- Job: the last turning piece of a robot arm. It carries the tool and is driven by a bevel gear.
- Datum: the wrist centre; sizes run forward along the axis.
- Tool face at 85, to ISO 9409-1-50: six M6 on a 50 circle, a 6 mm dowel hole on the same circle, a 31.5 centring bore 6 deep, a 63 rim.
- Bevel gear at 18.5 to 29, with an 18 mm square bore and a pitch diameter of 50. Its teeth are pushed sideways at about 21.
- Needle bearing at 47 to 63, without an inner ring, for a 25 mm shaft. A lip seal for 25 runs at 70.5 to 74.5. The seal's holder ends at 74.5 and is 54 across.
- A pair of ball bearings, bore 17, at -32 to -46. A loose spacer fills the room between them and the gear.
- The spindle enters its housing from the front, with the gear already inside.
- Peak loads: 90 Nm of drive torque, 170 Nm of bending.
- 1,500 a year.

The spindle enters from the front, so it steps down toward its tail: 25 for needles and seal, an 18 square for the gear, 17 for the ball bearings. Flange and spindle are one piece, as 10 mm of flange leaves no room for a joint.

The square starts 0.5 inside the gear and the tail ends 0.5 inside the last bearing. One M8 screw in the tail thus clamps gear, spacer and bearings against the 25 shoulder.

The weakest section is the 17 step beside the gear. Of the 170 Nm at most 105 arrive there, and the push on the gear's teeth, 90 / 0.021 = 4.3 kN, can add 90. Together they make 195,000 / 482 = 405 MPa, which tempered 42CrMo4 bears as a peak. The square sees about 74 MPa in torsion. Under the centring bore a floor of 4 is left, and a 1.2 fillet eases the corner behind it.

It is turned, then square and holes are cut on the mill. The needles run on the steel itself, so that track is hardened and ground.

CAD program (build123d, mm):

```python
"""Tool flange."""

import math
from collections import namedtuple
from build123d import *

FLANGE_REACH = 85
LEAD_IN = 0.5
PITCH = {3: 0.5, 4: 0.7, 5: 0.8, 6: 1, 8: 1.25, 10: 1.5, 12: 1.75, 16: 2}
CENTRE = [(0, 0)]


def polar(r, angle, about=(0, 0)):
    return (about[0] + r * math.cos(math.radians(angle)), about[1] + r * math.sin(math.radians(angle)))


def circle(d, count, first=0, about=(0, 0)):
    return [polar(d / 2, first + 360 * k / count, about) for k in range(count)]


FLANGE_BEARINGS = (32, 39)
MITRE_FRONT, MITRE_BACK, MITRE_SQUARE = 18.5, 29, (18, 18, 4.5)
TOOL_SCREWS, TOOL_DOWEL, TOOL_PILOT, TOOL_PILOT_DEPTH, TOOL_D = circle(50, 6, 30), [(25, 0)], 31.5, 6, 63  # ISO 9409-1-50
SPINDLE_FILLET = 1.2  # behind the flange


def sign(way):
    return -1 if way[0] == "-" else 1


def point(way, level, spot=(0, 0)):
    u, v = spot
    return Vector({"X": (level, u, v), "Y": (u, level, v), "Z": (u, v, level)}[way[-1]])


def seat(way, level, spot=(0, 0), turn=0):
    """A place whose z points the given way."""
    return Plane(point(way, level, spot), point(way, 0, (1, 0)), point(way, sign(way))).location * Rot(0, 0, turn)


def seats(link, way, level, spots):
    return [link * seat(way, level, spot) for spot in spots]


def outline(corners):
    """A face inside corners (u, v) or (u, v, radius)."""
    spots, edges, ends = [Vector(*c[:2]) for c in corners], [], []
    for k, (corner, p) in enumerate(zip(corners, spots)):
        a, b = (spots[k - 1] - p).normalized(), (spots[(k + 1) % len(spots)] - p).normalized()
        r, half = corner[2] if len(corner) > 2 else 0, math.acos(max(-1, a.dot(b))) / 2
        ends.append((p + a * (r / math.tan(half)), p + b * (r / math.tan(half))))
        if r:
            edges.append(Edge.make_three_point_arc(ends[-1][0], p + (a + b).normalized() * (r / math.sin(half) - r), ends[-1][1]))
    edges += [Edge.make_line(ends[k - 1][1], end[0]) for k, end in enumerate(ends) if (ends[k - 1][1] - end[0]).length > 1e-6]
    face = Face(Wire.combine(edges)[0])
    return face if face.normal_at().Z > 0 else -face


def oblong(u0, u1, v0, v1, r=0):
    return [(u0, v0, r), (u1, v0, r), (u1, v1, r), (u0, v1, r)]


def centred(w, h, r=0, at=(0, 0)):
    return oblong(at[0] - w / 2, at[0] + w / 2, at[1] - h / 2, at[1] + h / 2, r)


def inset(corners, by):
    """Anticlockwise corners, moved inward."""
    spots, moved = [Vector(*c[:2]) for c in corners], []
    for k, (corner, p) in enumerate(zip(corners, spots)):
        a, b = (Vector(0, 0, 1).cross(d).normalized() for d in (p - spots[k - 1], spots[(k + 1) % len(spots)] - p))
        q = p + (a + b) * (by / (1 + a.dot(b)))
        moved.append((q.X, q.Y, max(corner[2] - by, 2) if len(corner) > 2 and corner[2] else 0))
    return moved


def spun(corners, axis="Z", spot=(0, 0), mode=Mode.ADD):
    """A revolve of corners (radius, level)."""
    revolve(seat("+" + axis, 0, spot) * (Plane.XZ * outline(corners)), Axis(point(axis, 0, spot), point(axis, 1)), mode=mode)


Turned = namedtuple("Turned", "outside inside edge", defaults=((), 0.4))


def contour(steps, edge, outward):
    """The corners (radius, z) of one side of a turned piece, with its standing edges chamfered."""
    corners = []
    for k, step in enumerate(steps):
        r0, r1, z0, z1 = step[0] / 2, step[-1 if len(step) > 3 else 0] / 2, step[1], step[2]
        before = outward * (r0 - steps[k - 1][-1 if len(steps[k - 1]) > 3 else 0] / 2) if k else 9
        after = outward * (r1 - steps[k + 1][0] / 2) if k + 1 < len(steps) else 9
        corners += [(r0 - outward * edge, z0), (r0, z0 + edge)] if r0 and before > 1.5 * edge else [(r0, z0)]
        corners += [(r1, z1 - edge), (r1 - outward * edge, z1)] if r1 and after > 1.5 * edge else [(r1, z1)]
    return [c for k, c in enumerate(corners) if not k or c != corners[k - 1]]


def turned(shape):
    inside = shape.inside or [(0, shape.outside[0][1], shape.outside[-1][2])]
    corners = contour(shape.outside, shape.edge, 1) + contour(inside, shape.edge, -1)[::-1]
    spun(corners)


Cut = namedtuple("Cut", "name kind way level size depth spots core pitch through lead_in", defaults=(CENTRE, 0, 0, False, False))


def bored(name, way, level, d, depth, spots=CENTRE, core=0, lead_in=True):
    """An IT7 seat with a lead-in."""
    return Cut(name, "bore", way, level, d, depth, spots, core, lead_in=lead_in)


def dotted(name, way, level, d, depth, spots):
    """A shallow blind hole that ends in the drill's point."""
    return Cut(name, "dot", way, level, d, depth, spots)


def reamed(name, way, level, d, depth, spots=CENTRE, through=False):
    return Cut(name, "ream", way, level, d, depth, spots, through=through)


def tapped(name, way, level, d, depth, spots=CENTRE, through=False, pitch=0):
    return Cut(name, "tap", way, level, d, depth, spots, pitch=pitch or PITCH[d], through=through)


def moat(size, width):
    """The middle line of a groove that leaves an oblong standing."""
    return (size[0] + width, size[1] + width, size[2] + width / 2)


def zero_mark(way, level, spot):
    """A jig-drilled dot. The two dots of a joint stand side by side at its zero."""
    return dotted("Zero mark", way, level, 3, 1.5, [spot])


def pilot_hole(cut):
    """Diameter and depth of the drilling under a thread or a reamed hole."""
    d, beyond = (round(cut.size - cut.pitch, 2), 2 * cut.pitch) if cut.kind == "tap" else (round(cut.size - 0.2, 1), 1)
    return d, cut.depth + (0 if cut.through else beyond)


def cutter(cut):
    """What one spot of a cut takes away, under z = 0."""
    if isinstance(cut.size, tuple):
        face = outline(centred(*cut.size))
        if cut.kind == "groove":
            face = Face(outline(inset(centred(*cut.size), -cut.core / 2)).outer_wire(), [outline(inset(centred(*cut.size), cut.core / 2)).outer_wire()])
        return Solid.extrude(face, (0, 0, -cut.depth))
    r, z = cut.size / 2, -cut.depth
    side = [(r, 0)] if cut.kind == "cone" else [(r + LEAD_IN, 0), (r, -LEAD_IN), (r, z)] if cut.lead_in else [(r, 0), (r, z)]
    if cut.kind in ("tap", "ream") and not cut.through:
        d, depth = pilot_hole(cut)
        side, z = side + [(d / 2, z), (d / 2, -depth)], -depth
    corners = [(0, r), (r, r), (r, z), (0, z - 0.6 * r)] if cut.kind == "dot" else [(0, 0), *side, (0, z)]
    return Solid.revolve(Plane.XZ * outline(corners), 360, Axis.Z)


def machine(cuts):
    for cut in cuts:
        with Locations(seats(Location(), cut.way, cut.level, cut.spots)):
            add(cutter(cut), mode=Mode.SUBTRACT)


def drive_square(shoulder):
    return Cut("Drive square", "groove", "-Z", SQUARE_FROM, moat(MITRE_SQUARE, 21), shoulder - SQUARE_FROM, core=21)


SPINDLE_TAIL = FLANGE_BEARINGS[1] + 7
SQUARE_FROM = MITRE_FRONT + 0.5  # set back, so that the gear is clamped
TOOL_FLANGE = Turned([(17, 0.5 - SPINDLE_TAIL, SQUARE_FROM), (22, SQUARE_FROM, MITRE_BACK), (25, MITRE_BACK, FLANGE_REACH - 10), (TOOL_D, FLANGE_REACH - 10, FLANGE_REACH)])
TOOL_FLANGE_CUTS = [drive_square(MITRE_BACK), tapped("End screw", "-Z", 0.5 - SPINDLE_TAIL, 8, 18),
                    bored("Centring bore", "+Z", FLANGE_REACH, TOOL_PILOT, TOOL_PILOT_DEPTH), tapped("Tool screws", "+Z", FLANGE_REACH, 6, 10, TOOL_SCREWS, through=True),
                    reamed("Dowel", "+Z", FLANGE_REACH, 6, 10, TOOL_DOWEL, through=True),  # the dowel hole goes through
                    zero_mark("+Y", TOOL_D / 2, (0, FLANGE_REACH - 7))]

with BuildPart() as flange:
    turned(TOOL_FLANGE)
    back = flange.faces().filter_by(Plane.XY).sort_by(Axis.Z)[-2]
    fillet(back.inner_wires()[0].edges(), SPINDLE_FILLET)
    machine(TOOL_FLANGE_CUTS)

result = flange.part
```
